Half of the case of a model aircraft's retract; it carries the drive and the landing load. Datum: x from the blunt end, y from the seam, z from the mounting face.
- Pivot journal: 4.72 mm, x 15.2, z 8, ending at y 6.3; its block ends at y 4. A 1.5 mm key and M3 screw pass along its axis.
- Nut lug: 2.1 high at z 14.3, ending at y 6.2; centre travels x 6.8 to 23.6.
- Also at z 14.3: screw tip 1.8 from x 3.45; bearing 6 mm, x 28.6 to 30.4; motor 12 mm with flats 10 apart, x 38.6 to 50.6.
- Raised 3 mm wire under the tail, top at z 9.1.
- Other half: 1.1 mm screw holes at x/z 1.8/5.5, 1.8/16.2, 25.6/11, 53.1/17.6; 1.5 mm sockets, 4.3 deep, at 2.2/8.7, 53.1/11. The screws are 1.4 x 8 mm with 2.2 mm heads. A gap in its end wall, at z 14.3, is 3.4 mm wide at the seam and 5 deep, and narrows by 5 degrees a side.
- M2 threads at z 21: x 9 and 21.5, y 6.45.
- Flange: 2.4 mm thick, between the mounting face and this half; its 1.7 x 6 mm screws come up at x/y 4.6/3.4 and 21.6/7.2.
- Leg stops: lowered, the journal's block has its underside at x 11.2; raised, its heel lies at z 7.5.
- Board: 0.8 mm thick, underside at z 18.2, x 3.1 to 27.4; tabs end at y 4.9, x 3.1 to 6.4 and 11.7 to 18.8; end switches hang to z 17.2.
- Gears between bearing and motor, 5.5 mm at most. Lead: flat ribbon, 2.6 x 0.85 mm, over gears and motor and out of the tail's end at z 19.6.
- Landing: 62 N upward from the lug, 48 N downward at the journal.
- 40,000 a year; damp, dust.

The pieces that it seats either lie across the seam or end in this half's side wall, so I mould it square to the seam and the tool forms both kinds of seat directly. PA6-GF30 carries the load: the lug bears on 1.69 x 1.7 mm of groove roof, and 62 N there is 22 MPa against about 120 at crushing. The roof has only 0.03 mm of play, since it takes the landing.

The journal's seat is an unbroken 4.8 mm bore. A 3.2 mm hole in its floor passes the set screw, and a raised face at y 4.1 takes side thrust. The motor's lower flat shows through a window, because a floor there would foul the wire. The wall round the motor is 0.8 mm.

The two M2 inserts are moulded in, with a waist that the nylon fills. Two pegs, 4 mm long, find the other half before the journal, which enters over the last 2.2 mm, can catch.

CAD program (FreeCAD, mm):

```python
"""Left housing. It lies at negative y here; the brief counts y from the seam into this half."""

import FreeCAD as App
import Part
from FreeCAD import Vector
import math

LENGTH, WIDTH, HEIGHT = 54.8, 32, 21
DRAFT, SKIN_DRAFT = 1, 0.6
WALL = 0.8  # usual thin wall; beside the plain hole it is 0.4
END_PLAY, MOULD_PLAY, BREAK, LEAD_IN = 0.05, 0.1, 0.1, 0.3
FLANGE_L = 24.3
FLANGE_T = 2.4
OPENING_W = 10.6
NOSE_SCREW, SIDE_SCREW = (4.6, 3.4), (21.6, 7.2)  # x, y of the flange screws
FLANGE_PILOT_D, FLANGE_PILOT_DEPTH = 1.35, 4.3
SIDE_Y, CROWN_R = 7.3, 1.5
AXIS_Z, BELLY_Z = 14.3, 9.3  # motor and lead screw; flat side of the tail
NECK = [(24.6, 7.3, 7.32, 7.3), (27.4, 5.4, 6.9, 4.6), (30.4, 4.7, 7, 1.7)]  # x, then half width at belly, axis and top
GUSSET_R, THROAT_X = 3.5, 28.4
BARREL_X, BARREL_R, TAIL_R = (30.6, 37.3), 7.4, 6.85  # the tail's crown stays level to its end, for the least wall over the lead
INSERT_X, INSERT_Y, INSERT_D, INSERT_SUNK, INSERT_WELL_D = (9, 21.5), 6.45, 3, 0.3, 3.2
INSERT_L = 4.5
INSERT_WAIST_D = 2.6
BOSS_R, BOSS_FOOT_Z, BOSS_FOOT_R, SIDE_BOSS_R, SIDE_BOSS_Z = 2.25, 11, 0.5, 2.3, 10
PLAIN_Y, PLAIN_D, PLAIN_DEPTH = 6.15, 1.5, 3
FLUTE_R, FLUTE_DEPTH, FLUTE_L = 1, 0.3, 4.2  # runs out from each plain hole toward the seam
PIVOT_X, PIVOT_Z, PIVOT_HOLE_D = 15.2, 8, 4.8
RING_H, RING_HOLE_D = 0.2, 3.2  # the pivot ring closes the journal's seat; its hole is wide enough to pass a set screw
CASE_SCREWS = [(1.8, 5.5, 4.6), (1.8, 16.2, 4.6), (25.6, 11, 4.9), (53.1, 17.6, 3.9)]  # x, z, seat of the head from the seam
CASE_BORE_D = 2.4
CASE_CLEAR_D = 1.5
WINDOW_L, WINDOW_Y = 11.6, 3.6
NOTCH_Z, NOTCH_Y = (19.25, 20), 1.35  # takes the ribbon's width, and squeezes it by 12 % of its thickness
TONGUE_W, TONGUE_L, TONGUE_TAPER = 3.4, 5, 5
ROOM_Y, CORED_Y, ROOF_Z = 4.2, 5.7, 20.15
ROOM_X, END_WALL, PIVOT_BOSS_R = (4.5, 25.9), 1, 3.4
PIVOT_FLOOR_Y = SIDE_Y - WALL
ALCOVE_X, ALCOVE_Y = 27.7, 3  # room in the neck for the down switch
PEGS, PEG_D, PEG_L = [(2.2, 8.7), (53.1, 11)], 1.4, 4  # x, z; they enter before journal, lug and board do
GEAR_ROOM_X, GEAR_ROOM_R, GEAR_ROOF_Z = (31.2, 37.4), 6.2, 18.2
DUCT_Z, DUCT_Y = (19.2, 20.2), 2.15
LUG_D, LUG_T, LUG_Y = 2.8, 2.1, 6.2
GROOVE_W = LUG_T + 0.15
LOCK_PLAY = 0.03
GROOVE_Z = AXIS_Z + LUG_T / 2 + LOCK_PLAY - GROOVE_W / 2  # its roof takes the landing load, and so has the least play
HALF_STROKE, OVERRUN = 7.7, 0.7  # 6.6 swings the leg and 1.1 runs onto the lock; the groove ends by the overrun further on
NUT_X = PIVOT_X - HALF_STROKE
DOWN_STOP_PLAY = 0.05  # the extended leg's stop stands back, so that the down lock closes freely
HEEL_DROP = 0.5
LEDGE_T = 1.5
BLOCK_Y = 4
BLOCK_UNDER = 4
BEARING_D = 6
BEARING_W = 1.8
BEARING_X = 28.6
SHOULDER_D = 5.2
SCREW_X = (3.45, 34.7)
TIP_D = 1.8
TIP_GAP = 0.4  # room for the scatter of a headed length, so that only the bearing takes thrust
SEAT_X = BEARING_X + BEARING_W
MOTOR_X, MOTOR_D, MOTOR_FLATS, CAN_L, CAP_L = 38.6, 12, 10, 11, 1
NOSE_D = 4
MOTOR_BACK = MOTOR_X + CAN_L + CAP_L
BOARD_X = (3.1, 25.7)
BOARD_Z = 18.2
BOARD_T = 0.8
BOARD_TABS, BOARD_TAB_Y = [(BOARD_X[0], 6.4), (11.7, 18.8)], 4.9
SWITCH_SIZE = (2.8, 3.4, 1)
INTO = Vector(0, -1, 0)  # from the seam into the left half
ALONG = Vector(1, 0, 0)
UP = Vector(0, 0, 1)


def inset(corners, distance):
    """A counterclockwise outline in x and z, with every side moved inward."""
    moved = []
    for (x0, z0), (x, z), (x1, z1) in zip(corners[-1:] + corners[:-1], corners, corners[1:] + corners[:1]):
        a = Vector(z0 - z, 0, x - x0).normalize()
        b = Vector(z - z1, 0, x1 - x).normalize()
        shift = (a + b) * (distance / (1 + a.dot(b)))
        moved.append((x + shift.x, z + shift.z))
    return moved


def outline_wire(corners, y=0):
    """A closed outline in x and z, at this depth from the seam."""
    return Part.makePolygon([Vector(x, -y, z) for x, z in corners + corners[:1]])


def rounded(corners, radii):
    """A closed wire with some corners rounded; the radii go by the corner's index."""
    turns = []
    for i, corner in enumerate(corners):
        if i in radii:
            back = (corners[i - 1] - corner).normalize()
            ahead = (corners[(i + 1) % len(corners)] - corner).normalize()
            half_angle = back.getAngle(ahead) / 2
            reach = radii[i] / math.tan(half_angle)
            middle = corner + (back + ahead).normalize() * (radii[i] / math.sin(half_angle) - radii[i])
            turns.append((corner + back * reach, middle, corner + ahead * reach))
        else:
            turns.append((corner, corner, corner))
    edges = []
    for i, (start, middle, end) in enumerate(turns):
        if i in radii:
            edges.append(Part.Arc(start, middle, end).toShape())
        edges.append(Part.makeLine(end, turns[(i + 1) % len(turns)][0]))
    return Part.Wire(edges)


def prism(corners, depth, taper=DRAFT):
    """A drafted outline in x and z, from the seam into the left half."""
    far = inset(corners, depth * math.tan(math.radians(taper)))
    return Part.makeLoft([outline_wire(corners), outline_wire(far, depth)], True, True)


def slab(corners, y0, y1):
    """An undrafted outline in x and z, between two depths from the seam."""
    return Part.Face(outline_wire(corners, y0)).extrude(INTO * (y1 - y0))


def span(x0, x1, z0, z1):
    return [(x0, z0), (x1, z0), (x1, z1), (x0, z1)]


def lead_in(x0, x1, z0, z1, depth=0, size=LEAD_IN):
    """The chamfer round the mouth of a pocket that begins at this depth from the seam."""
    return prism(span(x0 - size, x1 + size, z0 - size, z1 + size), size, 45).translated(INTO * depth)


def turned(*points):
    """A solid of revolution about z from its (radius, z) outline."""
    return Part.Face(outline_wire(list(points))).revolve(Vector(0, 0, 0), UP, 360)


def round_room(x0, x1, radius, floor=AXIS_Z - 9, roof=HEIGHT - WALL, depth=9):
    """A room about the drive axis with drafted ends, floor and roof."""
    room = Part.makeCylinder(radius, x1 - x0 + 2, Vector(x0 - 1, 0, AXIS_Z), ALONG)
    return room.common(prism(span(x0, x1, floor, roof), depth))


def insert_boss(x, foot):
    blend_r, half_l = 0.9, BOSS_R + 1.5
    centre = Vector(x, -INSERT_Y, foot)
    drop = INSERT_Y - SIDE_Y - blend_r
    aside = math.sqrt((BOSS_R + blend_r) ** 2 - drop ** 2)
    blends = []
    for side in (-1, 1):
        offset = Vector(side * aside, drop, 0)
        hub = centre + offset
        on_wall = hub + Vector(0, blend_r, 0)
        on_boss = centre + offset * (BOSS_R / (BOSS_R + blend_r))
        middle = hub + (on_wall + on_boss - hub * 2).normalize() * blend_r
        blends.append((on_wall, middle, on_boss))
    left, right = blends
    base = Part.makePolygon([
        right[0],
        Vector(x + half_l, -SIDE_Y, foot),
        Vector(x + half_l, 3 - SIDE_Y, foot),
        Vector(x - half_l, 3 - SIDE_Y, foot),
        Vector(x - half_l, -SIDE_Y, foot),
        left[0],
    ])
    plan = Part.Wire(base.Edges + [
        Part.Arc(*left).toShape(),
        Part.Arc(left[2], centre + Vector(0, -BOSS_R, 0), right[2]).toShape(),
        Part.Arc(right[2], right[1], right[0]).toShape(),
    ])
    boss = Part.Face(plan).extrude(UP * (HEIGHT + 1 - foot))
    if foot == BOSS_FOOT_Z:
        rim = [e for e in boss.Edges if abs(e.CenterOfMass.z - foot) < 0.01 and e.CenterOfMass.y < 0.01 - SIDE_Y]
        boss = boss.makeFillet(BOSS_FOOT_R, rim)
    return boss


def half_skin():
    """The solid outside of the left half: body, bosses, neck, gear barrel and motor tail."""
    skin = Part.makeBox(NECK[0][0] + 1, SIDE_Y, HEIGHT, Vector(-1, -SIDE_Y, FLANGE_T))
    # The neck flows from the square body into the round barrel
    sections = []
    for x, belly, waist, top in NECK:
        low, high = Vector(x, -belly, BELLY_Z - 0.2), Vector(x, -top, HEIGHT + 0.1)
        arc = Part.Arc(low, Vector(x, -waist, AXIS_Z), high).toShape()
        rest = Part.makePolygon([high, Vector(x, 0, HEIGHT + 0.1), Vector(x, 0, FLANGE_T), Vector(x, -belly, FLANGE_T), low])
        sections.append(Part.Wire([arc] + rest.Edges))
    skin = skin.fuse(Part.makeLoft(sections, True, False, False, 8))
    start, step = BARREL_X[0] - 1.8, BARREL_X[1] + 1.2
    barrel = [(start, BARREL_R - 1.3), (BARREL_X[0], BARREL_R), (BARREL_X[1], BARREL_R), (step, TAIL_R), (LENGTH + 1, TAIL_R), (LENGTH + 1, 0), (start, 0)]
    barrel = rounded([Vector(x, y, AXIS_Z) for x, y in barrel], {1: 2, 2: 2, 3: 2})
    skin = skin.fuse(Part.Face(barrel).revolve(Vector(0, 0, AXIS_Z), ALONG, 360))
    # Insert bosses, blended into the wall; the short one has a rounded foot
    for x, foot in zip(INSERT_X, (BOSS_FOOT_Z, SIDE_BOSS_Z - 1)):
        skin = skin.fuse(insert_boss(x, foot))
    # Domed boss of the flange screw beside the opening
    side_x, side_y = SIDE_SCREW
    shoulder = SIDE_BOSS_Z - FLANGE_T
    run, rise = SIDE_BOSS_R - 0.8, 3
    dome_r = (run ** 2 + rise ** 2) / (2 * run)
    half_angle = math.atan2(rise, dome_r - run) / 2
    dome_start, dome_end = Vector(0, SIDE_BOSS_R, shoulder), Vector(0, 0.8, shoulder + rise)
    dome_middle = Vector(0, SIDE_BOSS_R - dome_r + dome_r * math.cos(half_angle), shoulder + dome_r * math.sin(half_angle))
    sides = Part.makePolygon([dome_end, Vector(0, 0, shoulder + rise), Vector(0, 0, 0), Vector(0, SIDE_BOSS_R, 0), dome_start])
    profile = Part.Wire(sides.Edges + [Part.Arc(dome_start, dome_middle, dome_end).toShape()])
    dome = Part.Face(profile).revolve(Vector(0, 0, 0), UP, 360)
    skin = skin.fuse(dome.translated(Vector(side_x, -side_y, FLANGE_T)))
    # Pivot ring
    skin = skin.fuse(Part.makeCone(PIVOT_HOLE_D / 2 + BREAK, PIVOT_HOLE_D / 2 - BREAK, RING_H, Vector(PIVOT_X, -SIDE_Y, PIVOT_Z), INTO))
    skin = skin.removeSplitter()
    # Side outline: flat top, flat belly, and a gusset from the belly to the body
    outline = [(0, 0), (FLANGE_L, 0), (FLANGE_L, BELLY_Z), (LENGTH, BELLY_Z), (LENGTH, HEIGHT), (0, HEIGHT)]
    inward = WIDTH / 2 * math.tan(math.radians(SKIN_DRAFT))
    near = rounded([Vector(x, 0, z) for x, z in outline], {2: GUSSET_R, 5: CROWN_R})
    far = rounded([Vector(x, -WIDTH / 2, z) for x, z in inset(outline, inward)], {2: GUSSET_R + inward, 5: CROWN_R - inward})
    return skin.common(Part.makeLoft([near, far], True, True))


def top_holes():
    """x, y, diameter and depth of the holes in the left half's top: the wells over the inserts, and the plain hole."""
    return [(x, -INSERT_Y, INSERT_WELL_D, INSERT_SUNK) for x in INSERT_X] + [(PIVOT_X, -PLAIN_Y, PLAIN_D, PLAIN_DEPTH)]


def insert_places(side):
    return [Vector(x, side * INSERT_Y, HEIGHT - INSERT_SUNK) for x in INSERT_X]


def insert_blank():
    """Two knurled bands, and a waist between them that the nylon fills."""
    band, waist, step = INSERT_D / 2, INSERT_WAIST_D / 2, INSERT_L / 3
    return turned((0, 0), (band, 0), (band, -step), (waist, -step), (waist, -2 * step), (band, -2 * step), (band, -INSERT_L), (0, -INSERT_L))


def top_flute():
    """The shallow flute of the left half's top, and the room above it."""
    centre = Vector(PIVOT_X, -PLAIN_Y, HEIGHT - FLUTE_DEPTH + FLUTE_R)
    left, right = centre - ALONG * FLUTE_R, centre + ALONG * FLUTE_R
    arc = Part.Arc(left, centre - UP * FLUTE_R, right).toShape()
    sides = Part.makePolygon([right, right + UP * 2, left + UP * 2, left])
    return Part.Face(Part.Wire([arc] + sides.Edges)).extrude(Vector(0, FLUTE_L, FLUTE_DEPTH).normalize() * FLUTE_L)


def half_shell():
    """What both halves share, drawn as the left one."""
    stop_x, ledge_x, ledge_z = PIVOT_X - BLOCK_UNDER - DOWN_STOP_PLAY, NUT_X + 0.4, PIVOT_Z - HEEL_DROP
    floor_z, motor_r = BELLY_Z + WALL + 0.1, MOTOR_D / 2 + END_PLAY
    end_x, switch_floor = LENGTH - END_WALL, BOARD_Z - SWITCH_SIZE[2] - 0.15
    groove_l = 2 * (HALF_STROKE + OVERRUN) + LUG_D
    shell = half_skin()
    # Trunnion room, open below and toward the tail; the floor's end stops the extended leg, the ledge the retracted one, both with the trunnion's draft
    shell = shell.cut(prism([(stop_x, 0), (THROAT_X, 0), (THROAT_X, BELLY_Z + 0.2), (24.1, BELLY_Z + 0.2), (24.1, 11.6), (24.9, 12.4), (ROOM_X[1], 12.7), (ROOM_X[1], ROOF_Z),
                             (BOARD_X[0] - 0.2, ROOF_Z), (BOARD_X[0] - 0.2, switch_floor), (ROOM_X[0], switch_floor), (ROOM_X[0], 9.7), (3.9, 9.7), (3.9, ledge_z),
                             (ledge_x, ledge_z), (ledge_x, ledge_z - LEDGE_T), (6.4, ledge_z - LEDGE_T), (6.4, 4.4), (stop_x, 4.4)], ROOM_Y))
    shell = shell.cut(prism(span(ROOM_X[1] - 0.3, ALCOVE_X, 12.9, ROOF_Z - 0.05), ALCOVE_Y))
    # Below the pivot the side wall is flush with the flange's opening
    pivot_boss = Part.makeCylinder(PIVOT_BOSS_R, SIDE_Y, Vector(PIVOT_X, 0, PIVOT_Z), INTO)
    shell = shell.cut(slab(span(stop_x + 0.2, THROAT_X, 0, BELLY_Z), ROOM_Y, OPENING_W / 2).cut(pivot_boss))
    # Coring of the side wall and of the blunt end
    over, past, under = ledge_z + 0.2, ledge_x + 0.2, ledge_z - LEDGE_T - 0.2
    coring = slab([(4.1, over), (past, over), (past, under), (6.6, under), (6.6, 4.6), (12.8, 4.6), (12.8, 7.6), (23.2, 7.6), (23.2, 12.2), (8.3, 12.2), (8.3, 9.5), (4.1, 9.5)], ROOM_Y, CORED_Y)
    shell = shell.cut(coring.cut(pivot_boss))
    shell = shell.cut(prism([(1.1, 10.3), (3.5, 10.3), (3.5, 12.2), (2.2, 12.2), (2.2, 14.4), (1.1, 14.4)], ROOM_Y))
    # The journal's seat with its lead-in, and the hole in the ring; its boss stands proud, as the trunnion's thrust face
    thrust_y = BLOCK_Y + MOULD_PLAY
    thrust = Vector(PIVOT_X, -thrust_y, PIVOT_Z)
    shell = shell.fuse(Part.makeCylinder(PIVOT_BOSS_R, ROOM_Y - thrust_y, thrust, INTO)).removeSplitter()
    shell = shell.cut(Part.makeCylinder(PIVOT_HOLE_D / 2, PIVOT_FLOOR_Y - thrust_y, thrust, INTO))
    shell = shell.cut(Part.makeCylinder(RING_HOLE_D / 2, SIDE_Y, thrust, INTO))
    shell = shell.cut(Part.makeCone(PIVOT_HOLE_D / 2 + LEAD_IN, PIVOT_HOLE_D / 2, LEAD_IN, thrust, INTO))
    # Guide groove of the nut's lug, whose ends stop the nut
    groove = (PIVOT_X - groove_l / 2, PIVOT_X + groove_l / 2, GROOVE_Z - GROOVE_W / 2, GROOVE_Z + GROOVE_W / 2)
    shell = shell.cut(slab(span(*groove), 0, LUG_Y + 0.15))
    shell = shell.cut(lead_in(*groove, ROOM_Y))
    # Slots for the board's tabs
    for x0, x1 in BOARD_TABS:
        slot = (x0 - MOULD_PLAY, x1 + MOULD_PLAY, BOARD_Z - END_PLAY, BOARD_Z + BOARD_T + END_PLAY)
        shell = shell.cut(slab(span(*slot), 0, BOARD_TAB_Y + MOULD_PLAY))
        mouth = span(max(slot[0] - LEAD_IN, BOARD_X[0] - 0.1), slot[1] + LEAD_IN, slot[2] - LEAD_IN, slot[3] + LEAD_IN)
        shell = shell.cut(prism(mouth, LEAD_IN, 45).translated(INTO * ROOM_Y))
    # Half seats of the screw's tip, of the bearing between its shoulders, and of the motor's nose
    tip_seat = (SCREW_X[0] - TIP_GAP, ROOM_X[0] + 0.2, TIP_D + 2 * MOULD_PLAY)
    bearing_seat = (BEARING_X - END_PLAY, SEAT_X + END_PLAY, BEARING_D)
    nose_seat = (GEAR_ROOM_X[1] - 0.2, MOTOR_X + 0.2, NOSE_D)
    for x0, x1, d in (tip_seat, bearing_seat, nose_seat, (ALCOVE_X - 0.2, GEAR_ROOM_X[0] + 0.2, SHOULDER_D)):
        shell = shell.cut(Part.makeCylinder(d / 2, x1 - x0, Vector(x0, 0, AXIS_Z), ALONG))
    for x0, x1, d in (tip_seat, bearing_seat, nose_seat):
        shell = shell.cut(lead_in(x0, x1, AXIS_Z - d / 2 + 0.05, AXIS_Z + d / 2 - 0.05))
    # Gear pocket; its roof keeps the wires off the teeth
    shell = shell.cut(round_room(*GEAR_ROOM_X, GEAR_ROOM_R, floor_z, GEAR_ROOF_Z))
    # Motor cradle: it opens in the belly, and a ledge lies on the motor's upper flat
    shell = shell.cut(round_room(MOTOR_X - MOULD_PLAY, MOTOR_BACK + 0.25, motor_r, roof=AXIS_Z + MOTOR_FLATS / 2 + MOULD_PLAY))
    shell = shell.cut(prism(span(MOTOR_X - 0.1, MOTOR_X + WINDOW_L, BELLY_Z - 1, BELLY_Z + 1), WINDOW_Y))
    shell = shell.cut(lead_in(MOTOR_X - 0.05, MOTOR_BACK + 0.2, floor_z + 0.5, GEAR_ROOF_Z + 0.5))
    # Wire duct from the board over gears and motor: a slot in which the ribbon lies flat
    shell = shell.cut(prism(span(ALCOVE_X - 0.3, MOTOR_X, *DUCT_Z), DUCT_Y))
    shell = shell.cut(round_room(MOTOR_X - 0.3, end_x, motor_r + 0.03, DUCT_Z[0] - 0.1, depth=DUCT_Y))
    shell = shell.cut(lead_in(ALCOVE_X - 0.3, end_x - 0.3, *DUCT_Z, size=0.2))
    # Room for the motor's tags, between the posts of a screw and a peg
    shell = shell.cut(prism([(MOTOR_BACK - 0.3, floor_z), (51.6, floor_z), (51.6, 12.5), (end_x, 12.5), (end_x, 16.1), (51.75, 16.1), (51.75, 19.3), (MOTOR_BACK - 0.3, 19.3)], 3.1))
    shell = shell.cut(prism(span(MOTOR_BACK - 0.3, end_x - 0.1, 12.7, 15.9), 5.2))
    # Notch that pinches the lead
    shell = shell.cut(prism(span(end_x - 0.3, LENGTH + 1, *NOTCH_Z), NOTCH_Y))
    shell = shell.cut(lead_in(end_x - 0.3, LENGTH + 1, *NOTCH_Z, size=0.2))
    for x, y, d, depth in top_holes():
        shell = shell.cut(Part.makeCylinder(d / 2, depth, Vector(x, y, HEIGHT - depth)))
    shell = shell.cut(top_flute())
    for place in insert_places(-1):
        shell = shell.cut(insert_blank().translated(place))
    for x, y in (NOSE_SCREW, SIDE_SCREW):
        shell = shell.cut(Part.makeCylinder(FLANGE_PILOT_D / 2, FLANGE_PILOT_DEPTH, Vector(x, -y, FLANGE_T)))
    return shell


def end_patch(play=0):
    """The gap in the right half's end wall; the left half's tapered tongue enters it first, and guides the cover."""
    half, tip = TONGUE_W / 2 - play, TONGUE_W / 2 - play - TONGUE_L * math.tan(math.radians(TONGUE_TAPER))
    corners = [(0, -half), (TONGUE_L - play, -tip), (TONGUE_L - play, tip), (0, half), (0, -half)]
    patch = Part.makePolygon([Vector(LENGTH - END_WALL - 0.3, y, AXIS_Z + z) for y, z in corners])
    return Part.Face(patch).extrude(ALONG * 2)


def head_bores():
    """The counterbores of the four case screws."""
    depth = 4
    mouth_r = CASE_BORE_D / 2 + depth * math.tan(math.radians(SKIN_DRAFT))
    return [Part.makeCone(CASE_BORE_D / 2, mouth_r, depth, Vector(x, -seat, z), INTO) for x, z, seat in CASE_SCREWS]


tongue = prism(span(LENGTH - END_WALL, LENGTH, BELLY_Z, HEIGHT), TONGUE_L, SKIN_DRAFT).mirror(Vector(0, 0, 0), INTO)
tongue = tongue.common(end_patch(MOULD_PLAY))
half = half_shell().fuse(tongue)
for bore in head_bores():
    half = half.cut(bore)
for x, z, _ in CASE_SCREWS:
    half = half.cut(Part.makeCylinder(CASE_CLEAR_D / 2, SIDE_Y, Vector(x, 0, z), INTO))
# Locating pegs
for x, z in PEGS:
    peg = Part.makeCylinder(PEG_D / 2, PEG_L, Vector(x, 0, z), Vector(0, 1, 0))
    peg = peg.makeChamfer(LEAD_IN, [e for e in peg.Edges if abs(e.CenterOfMass.y - PEG_L) < 0.01])
    half = half.fuse(peg)

result = half.removeSplitter()
Part.show(result)
```
